- A strap round the ankle of a leg brace passes through this part, turns back and closes on itself. The part is the strap's turning point.
- Strap: 38 mm wide, 1.5 mm thick, pulled tight by hand. Both layers together pull with up to 50 N, spread over the strap's width.
- Opposite the strap, a clip of 1.2 mm sheet, 12 mm wide, holds the part. The clip's middle lies 2 mm to one side of the middle of the part and the strap. The clip's eye accepts up to 3.2 mm, and the part must swing in it.
- Worn against a padded cuff, in sweat and rain; nothing may snag cloth or skin.
- Quantity: 2,000 a year.

A strap that slides and folds back wants a smooth round bar, and the clip's eye takes up to 3.2 mm. Bent 3 mm wire of cold-drawn stainless 304, polished, gives both and needs no coating.

The ring is a long oval, 45 × 9 mm on the wire's centre line. Its opening is 42 × 6 mm: 4 mm longer than the strap is wide, and deep enough for one layer of strap and one of the clip.

The wire's ends meet in the middle of the straight side that lies in the clip. The 12 mm clip covers the joint, so no weld is needed and no end can catch.

An open joint leaves each half to bend alone. The clip's edges lie 4 and 8 mm from the joint, so the nearer one takes 33 of the 50 N. With 18.5 mm from there to the end of the oval, the wire carries 0.62 N m. That is 233 MPa in straight wire, and about 310 MPa on the inside of the tight bend, where the stress is a third higher. Soft 304 yields at 205 MPa, so a ring of soft wire would start to take a set. The wire must be ordered cold-drawn, with a yield of at least 500 MPa; the ring's sizes stay. 2.5 mm wire would see about 507 MPa there, and have nothing in hand.

CAD program (CadQuery, mm):

```python
"""Strap ring. The wire's ends meet inside the clip."""

import cadquery as cq

RING_WIRE = 3
RING_SPAN = (9, 45)
SEAM_GAP = 0.3

RING_R = RING_SPAN[0] / 2
straight = RING_SPAN[1] / 2 - RING_R
path = (
    cq.Workplane("XY")
    .moveTo(-RING_R, -SEAM_GAP)
    .lineTo(-RING_R, -straight)
    .threePointArc((0, -RING_SPAN[1] / 2), (RING_R, -straight))
    .lineTo(RING_R, straight)
    .threePointArc((0, RING_SPAN[1] / 2), (-RING_R, straight))
    .lineTo(-RING_R, SEAM_GAP)
)
d = RING_WIRE

result = cq.Workplane("XZ", origin=(-RING_R, -SEAM_GAP, 0)).circle(d / 2).sweep(path)
```
